- Level guard beside the seat of a manned multirotor. It keeps the rider's arm and hand out of the blades below, and must let air through.
- Datum: the rail's top face, on the rail's axis, midway between two cross arms.
- The arms' facing sides are 755 apart and rise from 0 to 35. They take 4 mm rivets at a height of 15, at 30, 140, 240 and 322 outboard.
- The rail is 25 wide and takes 4 mm rivets at -195, 0 and 195 along it. The arms are welded across its top, so beads run along the foot of their facing sides there.
- Cover at least 300 outboard of the rail's axis. Motor leads limit the reach: they enter one arm's facing side 350 outboard, at a height of 17.5, through a grommet with a 20 flange. A rod runs at 405.
- The blades' mid-plane is 56 below the datum.
- A hand presses with 150 N anywhere. A 12 mm test finger mustn't pass.
- 20 a year.

The panel is held on three sides and free on the fourth, with blades 56 below. I make it a shallow tray of 2 mm 5052. The end flanges, 28 high, are riveted to the arms, and a 20 lip stiffens the free edge 337 out.

Diamonds of 16 x 9 measure 7.8 across the flats, which stops the finger, and leave strands 3 wide. A turret press punches them with one tool, where a laser would have to trace well over a thousand outlines.

The sheet stays whole where load gathers: 36 x 21.5 round each rail rivet, and 30 in from the outer corners, where the lip hands its load to the flanges. Each of those corners has a 3 mm relief for its two bends. The rivet holes are 4.8, since welded arms stray a little. I estimate a sag of up to 19 under the hand, still to be tested. Black paint finishes it.

CAD program (build123d, mm):

```python
"""Top mesh. Keeps the rider's arms from the blades beside the seat: a tray whose end flanges are bent to the gap between two upper arms."""

from typing import NamedTuple
from build123d import *

BEAM_W = 25
WALL = 2  # of the frame's tubes
RAIL_Y = 360
ARM_PITCH = 780
SHEET_T = 2
MESH_T, MESH_RIM = 2, 6  # a hand or knee of 150 N stays well clear of the blades
MESH_CELL, MESH_HOLE = (22, 12.5), (16, 9)
FLANGE_D = 12
RIVET_HOLE = 4.8
GUARD_HALF = (ARM_PITCH - BEAM_W) / 2
GUARD_Y = (351, 697)
GUARD_FLANGE, GUARD_LIP, GUARD_FLANGE_Y = 28, 20, 376
GUARD_RELIEF, GUARD_CORNER = 3, 30  # a corner is relieved for its two bends, and left whole to hand the lip's load to the flange
GUARD_RAIL_RIVETS, GUARD_ARM_RIVETS, GUARD_RIVET_Z = (-195, 0, 195), (390, 500, 600, 682), 15
X = Vector(1, 0, 0)
Z = Vector(0, 0, 1)


class Bore(NamedTuple):
    """A drilled hole: where it enters, which way it runs, its diameter and its depth."""

    at: Vector
    along: Vector
    d: float
    depth: float = WALL + 0.5


def folded_section(plane, middle_line, t=SHEET_T):
    """Sheet of thickness t along a line through its middle, bent at a radius of one thickness."""
    with BuildSketch(plane) as section:
        with BuildLine():
            FilletPolyline(*middle_line, radius=1.5 * t)
        trace(line_width=t)
    return section.sketch


def drill(bores):
    """Drills the piece that is being built."""
    for d, depth in sorted({(b.d, b.depth) for b in bores}):
        with Locations(*[Plane(b.at, z_dir=-b.along) for b in bores if (b.d, b.depth) == (d, depth)]):
            Hole(d / 2, depth)


def diamond_field(x_range, y_range, keep_clear):
    """Middles of the diamonds in a rectangle, row by row, outside the boxes (x0, y0, x1, y1) that stay whole."""
    (dx, dy), (rx, ry) = [v / 2 for v in MESH_CELL], [v / 2 for v in MESH_HOLE]
    nx, ny = int((x_range[1] - x_range[0] - 2 * rx) // dx), int((y_range[1] - y_range[0] - 2 * ry) // dy)
    x0, y0 = (sum(x_range) - nx * dx) / 2, (sum(y_range) - ny * dy) / 2
    spots = [(x0 + i * dx, y0 + j * dy) for j in range(ny + 1) for i in range(j % 2, nx + 1, 2)]
    return [(x, y) for x, y in spots if all(max(a - x, 0, x - c) / rx + max(b - y, 0, y - d) / ry > 1 for a, b, c, d in keep_clear)]


def lands(spots, w=FLANGE_D, h=FLANGE_D):
    return [(x - w / 2, y - h / 2, x + w / 2, y + h / 2) for x, y in spots]


def perforated_face(outline, diamonds, rounds):
    """rounds: the middles of the round holes, by diameter."""
    rx, ry = [v / 2 for v in MESH_HOLE]
    holes = [Wire.make_polygon([(x + rx, y), (x, y - ry), (x - rx, y), (x, y + ry)]) for x, y in diamonds]
    holes += [Wire.make_circle(d / 2, Plane((x, y, 0))) for d, spots in rounds.items() for x, y in spots]
    return Face(Wire.make_polygon(outline), holes)


GUARD_RIVETS = [(x, 0) for x in GUARD_RAIL_RIVETS]
GUARD_LAND = 3 * FLANGE_D  # whole sheet round each rivet on the rail spreads its pull over several strands
GUARD_FLAT = (GUARD_HALF - 2 * MESH_T, GUARD_Y[0] - RAIL_Y, GUARD_Y[1] - RAIL_Y - 2 * MESH_T)


def top_mesh_diamonds():
    (end, inner, outer), rim = GUARD_FLAT, MESH_RIM
    corners = lands([(i * end, outer) for i in (-1, 1)], 2 * GUARD_CORNER, 2 * GUARD_CORNER)
    return diamond_field((rim - end, end - rim), (inner + rim, outer - rim), corners + lands(GUARD_RIVETS, GUARD_LAND, BEAM_W))


end, inner, outer = GUARD_FLAT
lip, start, notch, t = end - GUARD_RELIEF, GUARD_FLANGE_Y - RAIL_Y, outer - GUARD_RELIEF, MESH_T
right = [(lip, inner), (lip, start), (end, start), (end, notch), (lip, notch), (lip, outer)]
with BuildPart() as mesh:
    extrude(perforated_face([*right, *[(-x, y) for x, y in right[::-1]]], top_mesh_diamonds(), {RIVET_HOLE: GUARD_RIVETS}), t, dir=Z)
    with BuildPart() as flanges:
        extrude(folded_section(Plane.XZ.offset(-notch), [(end - 1, t / 2), (GUARD_HALF - t / 2, t / 2), (GUARD_HALF - t / 2, GUARD_FLANGE)], t), notch - start)
        drill([Bore(Vector(GUARD_HALF, y - RAIL_Y, GUARD_RIVET_Z), -X, RIVET_HOLE) for y in GUARD_ARM_RIVETS])
        mirror(about=Plane.YZ)
        extrude(folded_section(Plane.YZ, [(outer - 1, t / 2), (outer + 1.5 * t, t / 2), (outer + 1.5 * t, GUARD_LIP)], t), lip, both=True)

result = mesh.part
```
